- Covers a ring of 24 set screws on a robot arm's shoulder, and keeps dust and splashes out of their threads.
- Its seat is 156.6 mm across and 16 mm wide, at the end of a link. Behind the seat the link is no wider, except underneath, where it runs into a housing.
- In front of the link's end a second housing, 159 mm across, turns 1 mm away. The cover must not reach across.
- The screws end 0.1 mm below the seat's surface.
- Both housings are closed in by the arm, so during assembly the cover waits on the second housing and then moves across.
- Technicians take it off for repairs and put it back by hand.
- Wiped with mild cleaners.
- 300 a year.

A cover that has to pass over a 159 mm housing and then grip a 156.6 mm seat must stretch, and it has no joint that could open. So it is a closed ring of EPDM, which stands up to cleaners and to light. It is pressed in a two-part mould.

The bore is 152 mm, 4.6 mm less than the seat, and the outside is 155.2 mm. The seat stretches the band by 3%, and it holds by its own tension. A moulded ring of this size can come out 1.3 mm too wide: with a bore only 1 mm less than the seat, a stretch of 0.6%, that would leave it loose, but from 152 mm even the widest band is stretched by 2%. Waiting on the housing stretches the band by 4.6%, and a hand can roll it across.

It is 16 mm wide and ends at the link's face, so the 1 mm gap to the turning housing stays open. The wall is 1.6 mm and stands about 0.4 mm proud of the second housing. The section is a plain rectangle, as the tension alone keeps it in place.

CAD program (build123d, mm):

```python
"""Heavy seam band. z runs along the joint's axis: the second housing begins at z = 0, and the link ends at z = -1."""

from dataclasses import dataclass
from functools import cache
from build123d import *

SEAM_GAP = 1
BAND = 1.2
BAND_WALL = 1.6
BAND_STRETCH = 4.6  # grips even when the ring is moulded 1.3 too wide
HEAD = {2: 3.8, 2.5: 4.5, 3: 5.5, 4: 7, 5: 8.5, 6: 10, 8: 13}  # ISO 4762


@dataclass(eq=False)
class Core:
    """The shaft, bearings, encoders and boards that the three joints of the arm, or of the wrist, have in common"""

    name: str
    ball: str
    shaft_d: int
    ball_d: int
    ball_w: int
    seal_d: int
    seal_w: int
    tail: str
    tube_d: int
    tail_d: int
    post_pcd: int
    ring_d: int
    board_d: int
    windows: tuple  # diameters between which the sensor's spokes run
    sensor_board: tuple
    ear_pcd: int
    lead_hole: int

    def __post_init__(c):
        c.end_d, c.shoulder_d, c.rotor_bore, c.ring_bore = c.shaft_d - 1, c.shaft_d + 2.5, c.shaft_d + 3, c.tail_d + 3
        c.tube_bore = c.tube_d - 2 * TUBE_WALL
        c.liner_d = c.tube_bore - 0.2


@dataclass(eq=False)
class Drive:
    """A size of joint cartridge; z runs from the shell's mouth toward its cap"""

    name: str
    gear: int
    ratio: int
    rated: int
    peak: int
    motor_nm: float
    brake_nm: float
    screw: int
    screws: int
    roller_bore: int
    roller_split: int
    roller_d: int
    roller_w: int
    register_d: int
    rim_l: int
    outer_pcd: int
    inner_pcd: int
    mouth_d: float
    body_d: int
    tail_d: int
    spline_d: int
    spline_w: float
    spline_pcd: int
    gear_screw: int
    cup_d: int
    cup_l: float
    hub_d: int
    hub_pcd: int
    hub_screw: int
    hub_screws: int
    flange_d: int
    flange_l: int
    dish_d: int
    collar_d: int
    links: int
    link_screw: int
    end_pcd: int
    sensor_d: int
    sensor_t: int
    spoke_w: int
    coil_room: int
    stator_d: int
    stator_bore: int
    stack: int
    winding: int
    rear_pcd: int
    brake_d: int
    brake_w: int
    shaft_post: int
    core: Core
    lengths: dict
    grams: dict
    train: object = None  # the size whose motor, gear and brake it has, if not its own

    def __post_init__(m):
        c, m.train = m.core, m.train or m
        m.z_seat = 1  # the sensor's rim on the output flange
        m.z_sensor = m.z_seat - m.sensor_t
        m.z_clamp = m.z_sensor - LINER_PROUD * (c is WRIST)  # gives the wrist's wires more length to twist in
        m.z_link = -(m.flange_l + SEAM_GAP) / 2 - 1
        m.z_roller = m.screw + 1
        m.z_collar = m.z_roller + m.roller_w
        m.z_ledge = m.z_collar + m.rim_l
        m.z_cup = m.z_roller + 2
        m.z_shim = m.z_cup - SHIM
        m.z_nut = m.z_cup + CUP_BOSS
        m.z_gear = m.z_cup + m.cup_l
        m.z_nose = m.z_gear - m.spline_w - SHAFT_NOSE
        m.z_seal = m.z_gear + 1.5
        m.z_ball = m.z_seal + c.seal_w + SEAL_WEB
        m.z_wall = m.z_ball + c.ball_w
        m.z_stack = m.z_wall + 1 + m.winding
        m.z_rear_ball = m.z_stack + m.stack + m.winding + 1
        m.z_rear = m.z_rear_ball + 2
        m.z_plate = m.z_rear + c.ball_w
        m.z_tail = m.z_plate + m.brake_w + 2  # the tail bearing's seat
        m.z_ring = m.z_tail + RING_SEAT
        m.z_reader = m.z_ring + RING_W + 2
        m.z_board = m.z_reader + BOARD + BOARD_POST
        m.post = round(m.z_reader - m.z_plate)
        m.stud = min(POST_STUD, c.ball_w - 1)  # a standoff's stud ends inside the rear plate, clear of the motor housing
        m.ledge = 3 * m.screw + 3
        m.rim_bore = m.inner_pcd - HEAD[m.screw] - 3.5
        m.lead_r = (m.coil_room + m.stator_d) / 4
        m.brake_pcd = m.brake_d - 7


CUP_BOSS = 3
BOARD = 1.6
BOARD_POST = 8
POST_STUD = 5
SHIM = 0.2
TUBE_WALL = 1
LINER_PROUD = 8
RING_W = 5
RING_SEAT = 2
SHAFT_NOSE = 3
SEAL_WEB = 1
ARM = Core("Arm", ball="6805", shaft_d=25, ball_d=37, ball_w=7, seal_d=32, seal_w=4, tail="6803", tube_d=17, tail_d=26,
           post_pcd=86, ring_d=48, board_d=96, windows=(68, 84), sensor_board=(61, 84), ear_pcd=92, lead_hole=10)
WRIST = Core("Wrist", ball="6803", shaft_d=17, ball_d=26, ball_w=5, seal_d=24, seal_w=3, tail="6801", tube_d=12, tail_d=21,
             post_pcd=61, ring_d=34, board_d=70, windows=(32, 45), sensor_board=(29, 47.6), ear_pcd=54, lead_hole=8)
HEAVY = Drive("Heavy", gear=40, ratio=160, rated=382, peak=600, motor_nm=3.1, brake_nm=3, screw=4, screws=20,
              roller_bore=106, roller_split=130, roller_d=150, roller_w=21, register_d=135, rim_l=36, outer_pcd=142, inner_pcd=116, mouth_d=150.6, body_d=132, tail_d=128,
              spline_d=135, spline_w=17, spline_pcd=120, gear_screw=6, cup_d=103, cup_l=50, hub_d=64, hub_pcd=48, hub_screw=6, hub_screws=10,
              flange_d=144, flange_l=17, dish_d=128, collar_d=159, links=24, link_screw=6, end_pcd=0, sensor_d=126, sensor_t=11, spoke_w=10,
              coil_room=103, stator_d=115, stator_bore=70, stack=20, winding=7, rear_pcd=122, brake_d=78, brake_w=19, shaft_post=25, core=ARM,
              lengths={"bearing": 65, "keeper": 28, "sensor": 20, "gear": 28, "hub": 22, "rear": 12, "brake": 25, "link": 8},
              grams={"stator": 980, "rotor": 340, "spline": 740, "cup": 160, "cam": 800, "inner": 600, "outer": 690, "brake": 480, "disc": 70})


def half_section(points, plane=Plane.XZ):
    with BuildSketch(plane) as sketch:
        Polygon(*points, align=None)
    return sketch.sketch


def steps(*corners):
    """A turned outline from (diameter, z) corners; a third number chamfers that corner."""
    points = [Vector(c[0] / 2, c[1]) for c in corners]
    outline = []
    for k, (corner, point) in enumerate(zip(corners, points)):
        beside = (points[k - 1], points[(k + 1) % len(points)])
        outline += [point + (other - point).normalized() * corner[2] for other in beside] if len(corner) > 2 else [point]
    return [(p.X, p.Y) for p in outline]


def sleeve(bore, d, z0, z1):
    return steps((bore, z0), (d, z0), (d, z1), (bore, z1))


def band_outline(m):
    """The band as moulded, smaller than the seat that it grips."""
    bore = m.collar_d - 2 * BAND - BAND_STRETCH
    return sleeve(bore, bore + 2 * BAND_WALL, -m.flange_l, -SEAM_GAP)


@cache
def make_seam_band(m):
    with BuildPart() as band:
        revolve(half_section(band_outline(m)), Axis.Z)
    return band.part


result = make_seam_band(HEAVY)
```
